- Carries the output encoder's magnetic ring on the rear end of a joint's slow centre tube, and gives that tube its bearing journal.
- Datum: the tube's end face. The tube has 10 mm of M21 x 0.5 outside and a 19 mm bore.
- Ball bearing, 25 mm bore, from 8.5 to 4.5 ahead; the tube must be able to float in it by half a millimetre.
- The fixed plate holding the bearing has a 30 mm bore behind it, and ends 3.5 ahead.
- A read head stands on that plate from 3.2 to 1 ahead, no nearer the axis than 16.5; the shim under it is picked at assembly to leave 0.3 to the encoder ring.
- Encoder ring: 30 bore, 42 outside, 2 wide, front face 0.7 ahead.
- A fixed 17.5 mm sleeve passes through the middle; its 24 mm flange starts 1.9 behind. It sits in the drive board and lifts out to the rear with it, before the hub comes off.
- It must come off to the rear, ring and all, past the read head.
- 1,500 a year; negligible load.

The read head sits between the plate and the encoder ring, so the ring can leave only to the rear. That makes the hub a closed ring that screws onto the tube. A 1 mm lip with a 19 mm bore stops it against the tube's end, which fixes the ring's depth, and the thread's flanks centre it. Low-strength thread locker keeps it from working loose as the joint turns to and fro, and still lets a spanner undo it.

From the front it steps up: a 24.99 journal for the bearing, a 27 mm shoulder that stands 0.6 behind the bearing for the float, then a 32 mm collar that passes the read head with 0.5 to spare. The encoder ring is bonded on a 29.96 seat against that collar.

It is turned from 6061, with journal and thread in one chucking so that they agree. A 1.6 mm relief lets the threading tool run out before the lip. Once fitted, only the rear face can be reached, so it has two 2 mm holes on a 25 mm circle for a pin spanner.

The model, in FreeCAD:

```python
"""Ring hub. A closed ring, screwed against the tube's end, where the thread's flanks centre it; it comes off to the rear with the encoder ring on it.

A station (..._AT, ..._END) is a depth behind the joint's output face; the tube's end face is at 97.
The part's own z = 0 is its front end, 8.5 ahead of the tube's end face, and z points to the rear.
"""

import math
import FreeCAD as App
import Part
from FreeCAD import Vector

BORE_D = 19
EDGE = 0.3
BOND_PLAY = 0.04
TUBE_D = 21
TUBE_END = 97
PLATE_AT = 88.5
TUBE_BEARING = (25, 32, 4)  # 6705
RING_HUB_D, RING_HUB_SHOULDER_D, RING_HUB_COLLAR_AT = 32, 27, 94.1
RING_HUB_RELIEF, PIN_CIRCLE, PIN_HOLE = (21.4, 1.6), 25, (2, 2.5)  # two holes for a pin spanner, from the rear
MAGNET_RING, MAGNET_RING_AT = (30, 42, 2), 96.3
RING_HUB_END = TUBE_END + 1


def polar(r, angle):
    return (r * math.cos(math.radians(angle)), r * math.sin(math.radians(angle)))


RING_HUB_SHOULDER_AT = PLATE_AT + TUBE_BEARING[2] + 0.6  # the tube floats in its bearing
RING_HUB = [
    (TUBE_D, PLATE_AT, EDGE), (TUBE_BEARING[0] - 0.01, PLATE_AT, EDGE), (TUBE_BEARING[0] - 0.01, RING_HUB_SHOULDER_AT),
    (RING_HUB_SHOULDER_D, RING_HUB_SHOULDER_AT), (RING_HUB_SHOULDER_D, RING_HUB_COLLAR_AT), (RING_HUB_D, RING_HUB_COLLAR_AT),
    (RING_HUB_D, MAGNET_RING_AT), (MAGNET_RING[0] - BOND_PLAY, MAGNET_RING_AT), (MAGNET_RING[0] - BOND_PLAY, RING_HUB_END, EDGE),
    (BORE_D, RING_HUB_END, EDGE), (BORE_D, TUBE_END), (TUBE_D, TUBE_END)]


def front_of(section):
    """The station of a turned piece's front end, which is its own z = 0."""
    return min(corner[1] for corner in section)


def corners(section):
    """A half section as (radius, z) points, with its chamfers cut."""
    origin = front_of(section)
    spots = [(c[0] / 2, c[1] - origin) for c in section]
    points = []
    for k, spot in enumerate(spots):
        if len(section[k]) == 2:
            points.append(spot)
            continue
        for other in (spots[k - 1], spots[(k + 1) % len(spots)]):
            share = section[k][2] / math.dist(spot, other)
            points.append(tuple(a + (b - a) * share for a, b in zip(spot, other)))
    return points


def half_section(section):
    points = [Vector(r, 0, z) for r, z in corners(section)]
    return Part.Face(Part.makePolygon(points + points[:1]))


def circle_of(diameter, count, start=0):
    return [polar(diameter / 2, start + k * 360 / count) for k in range(count)]


def drill(place, diameter, depth):
    """A blind hole with its drill's point, to be cut from the part."""
    down = Vector(0, 0, -1)
    hole = Part.makeCylinder(diameter / 2, depth, place, down)
    point = Part.makeCone(diameter / 2, 0, 0.3 * diameter, place + down * depth, down)
    return hole.fuse(point)


PIN_SPOTS = circle_of(PIN_CIRCLE, 2)

relief_d, relief_w = RING_HUB_RELIEF
hub = half_section(RING_HUB).revolve(Vector(0, 0, 0), Vector(0, 0, 1), 360)
hub = hub.cut(Part.makeCylinder(relief_d / 2, relief_w, Vector(0, 0, TUBE_END - relief_w - PLATE_AT)))
for x, y in PIN_SPOTS:
    hub = hub.cut(drill(Vector(x, y, RING_HUB_END - PLATE_AT), *PIN_HOLE))

result = hub.removeSplitter()
Part.show(result)
```
